Fixed mains wiring, five cores up to 11 across at 15 pitch, enters a cabinet through this housing, which sits on a 90 wide steel shelf; 3,000 are needed a year. From the shelf's face (z = 0), the centre line and the plane where cores enter (y = 0), the case floor meets the shelf at y = -46 and leaves it at 30°, M3 nuts for the housing lie at x ±22.5, y -17, and those for cable clamps at x -22.5, -7.5 and 22.5, y -7. It holds brass blocks, 16 high and 28 long, three 12 wide at x -30, 15 and 30 and one 27 wide at -7.5, with 9 mm bores 6 above their base and set screws of up to M8 x 12, 7.5 either side of mid-length, tightened to 4 N m; inner leads leave at the far end, up to 270 V stands between neighbouring blocks, and fingers must not touch brass or screws. A screwed hatch closes the case floor's opening under the housing and leaves the cores a slot under 12 wide; the case's cover closes the front.

Four brass blocks 3 mm apart ask for walls that only a moulding gives cheaply, so this is flame-retardant PA6. One slide, drawn from the inner end, forms both the pockets and the 11.2 square cable entries.

The blocks slide in from that end and stop 12 behind the entry plane. That is out of the test finger's reach only while a core is in the entry: the finger tapers over its last 20 mm, and goes about 17 into an empty one. The blocks' inner faces lie 4 mm inside the housing, in open mouths where it touches them too. The pockets fit with 0.1 play at the bottom, so the walls take the screws' torque: 4,000/28 = 143 N as a couple on a block's ends.

Over each set screw stands a tube, 8.4 in the bore, up to 29 above the shelf. Even with a core that fills the 9 mm bore, the screw's top is at 4.5 + 9 + 12 = 25.5, still 3.5 below the rim. But the test finger's tip goes nearly 7 into such a bore and touches the screw, so the housing alone does not keep fingers off. The closed hatch and cover do. As line in stays live with the cabinet's own breaker off, the designers of the hatch and the cover are each asked for a warning label, 80 x 40, on the outer face: the lightning triangle and "Switch off the supply ahead of this cabinet before opening". On the hatch it sits in front of the cores' slot, clear of the screws; on the cover, at the front.

In front, a trough with a 3 mm floor and side cheeks guides the cores under their clamps. It is cut off at 30°, just clear of the case floor.

The part in build123d (millimetres):

```python
"""Terminal body. z = 0 lies on the shelf; the fixed wiring comes up a trough, under the cable clamps, and enters at y = 0."""

from math import radians, sin, tan
from build123d import *

SHELF_ANGLE = 30
POLE_PITCH, BLOCK_AT, BLOCK_L, BLOCK_BASE, BLOCK_WALL = 15, 46, 44, 3, 2.7
TUBE_TOP, TUBE_D, TUBE_BORE, POCKET_PLAY, BLOCK_BLEND = 29, 12.4, 8.4, 0.1, 0.7
CHEEK_L, CHEEK_GAP, SHROUD_H, ENTRY_W = 38, 1.5, 17, 11.2
GRIP_AT = -7
BLOCK_SCREW_AT = -17
POLES = [(k - 2) * POLE_PITCH for k in range(5)]  # line in, neutral in, neutral out, earth, line out
SINGLE_POLES, NEUTRAL_X = [POLES[0], *POLES[3:]], (POLES[1] + POLES[2]) / 2
TUNNEL_W = 12
TUNNEL_H = 16
TUNNEL_L = 28
TUNNEL_AXIS = 6
TUNNEL_AT = 26
TUNNEL_EDGE = 1
TUNNEL_SCREWS = (-7.5, 7.5)
BLOCK_SCREWS, GRIP_SCREWS = ([(POLES[k] + POLE_PITCH / 2, y) for k in after] for after, y in (((0, 3), BLOCK_SCREW_AT), ((0, 1, 3), GRIP_AT)))
BLOCK_W, BLOCK_H = 2 * POLES[-1] + TUNNEL_W + 2 * BLOCK_WALL, BLOCK_BASE + TUNNEL_H + BLOCK_WALL
POCKET_FLOOR = TUNNEL_AT - TUNNEL_L / 2 - BLOCK_BLEND
CLEAR = {3: 3.4, 4: 4.5, 5: 5.5, 8: 9}
MOULD_DRAFT = 1
CORE_DRAFT = 0.6
UNDER_Z = (Align.CENTER, Align.CENTER, Align.MAX)
FLIP = Rot(180, 0, 0)


def outline(corners):
    """A face through corners (u, v) or (u, v, radius)."""
    turning = sum(a[0] * b[1] - b[0] * a[1] for a, b in zip(corners, corners[1:] + corners[:1]))
    with BuildSketch() as sketch:
        Polygon(*[c[:2] for c in (corners if turning > 0 else corners[::-1])], align=None)
        for c in corners:
            if len(c) > 2 and c[2]:
                fillet(sketch.vertices().sort_by_distance((c[0], c[1], 0))[0], c[2])
    return sketch.sketch


def lean(height, draft=MOULD_DRAFT):
    """How far a drafted wall of this height leans."""
    return height * tan(radians(draft))


def inside_corners(part):
    """The edges at which two faces meet in a sharp hollow."""
    normals, corners = {}, ShapeList()
    for face in part.faces():
        for edge in face.edges():
            normal = face.normal_at(edge @ 0.5)
            if normals.setdefault(edge, normal).cross(normal).dot(edge % 0.5) > sin(radians(20)):
                corners.append(edge)
    return corners


def tunnel_pockets():
    """The tunnels' pockets out past the body's open side, and the cable entries before them, which shroud the brass 12 deep."""
    deep = BLOCK_L - POCKET_FLOOR + BLOCK_WALL
    play = POCKET_PLAY + 2 * lean(deep, CORE_DRAFT)
    with BuildPart() as pockets:
        with BuildSketch(Plane.XZ.offset(-POCKET_FLOOR - deep)):
            for x, width in [(x, TUNNEL_W) for x in SINGLE_POLES] + [(NEUTRAL_X, TUNNEL_W + POLE_PITCH)]:
                with Locations((x, BLOCK_BASE + TUNNEL_H / 2)):
                    RectangleRounded(width + play, TUNNEL_H + play, TUNNEL_EDGE + play / 2)
        extrude(amount=deep, taper=CORE_DRAFT)
        fillet(pockets.edges().group_by(Axis.Y)[0], BLOCK_BLEND)
        with BuildSketch(Plane.XZ.offset(BLOCK_BLEND)):
            with Locations(*[(x, BLOCK_BASE + TUNNEL_AXIS) for x in POLES]):
                RectangleRounded(ENTRY_W, ENTRY_W, TUNNEL_EDGE)
        extrude(amount=-TUNNEL_AT, taper=-CORE_DRAFT)
    return pockets.part


slope, flare, top = tan(radians(SHELF_ANGLE)), lean(BLOCK_H - BLOCK_BASE), BLOCK_H + 1
tubes = [(x, TUNNEL_AT + y, TUBE_TOP) for x in POLES for y in TUNNEL_SCREWS]
step = POCKET_FLOOR - BLOCK_WALL
with BuildPart() as body:
    with BuildSketch():
        with Locations((0, (BLOCK_L - CHEEK_L) / 2)):
            RectangleRounded(BLOCK_W, BLOCK_L + CHEEK_L, TUNNEL_EDGE)
    extrude(amount=BLOCK_H, taper=MOULD_DRAFT)
    with BuildSketch(Plane(Pos(0, flare - CHEEK_L, BLOCK_H) * FLIP)):
        RectangleRounded(BLOCK_W - 2 * (BLOCK_WALL - flare), 2 * CHEEK_L, 1.5 * BLOCK_BLEND)
    extrude(amount=BLOCK_H - BLOCK_BASE, taper=MOULD_DRAFT, mode=Mode.SUBTRACT)
    with Locations(*tubes):
        Cone(TUBE_D / 2, TUBE_D / 2 - lean(TUBE_TOP - BLOCK_H), TUBE_TOP - BLOCK_H, align=UNDER_Z)
    fillet(inside_corners(body.part), BLOCK_BLEND)
    side = [(-BLOCK_AT, SHROUD_H), (step, SHROUD_H, BLOCK_BLEND), (step + lean(top - SHROUD_H), top), (-BLOCK_AT, top)]
    extrude(Plane.YZ * outline(side), BLOCK_W, both=True, mode=Mode.SUBTRACT)
    split(bisect_by=Plane((0, CHEEK_GAP - BLOCK_AT, 0), z_dir=(0, slope, -1)))
    with Locations(*tubes):
        Cone(TUBE_BORE / 2, TUBE_BORE / 2 + lean(TUBE_TOP - TUNNEL_H), TUBE_TOP - TUNNEL_H, align=UNDER_Z, mode=Mode.SUBTRACT)
    add(tunnel_pockets(), mode=Mode.SUBTRACT)
    with Locations(*BLOCK_SCREWS, *GRIP_SCREWS):
        Hole(CLEAR[3] / 2)

result = body.part
```
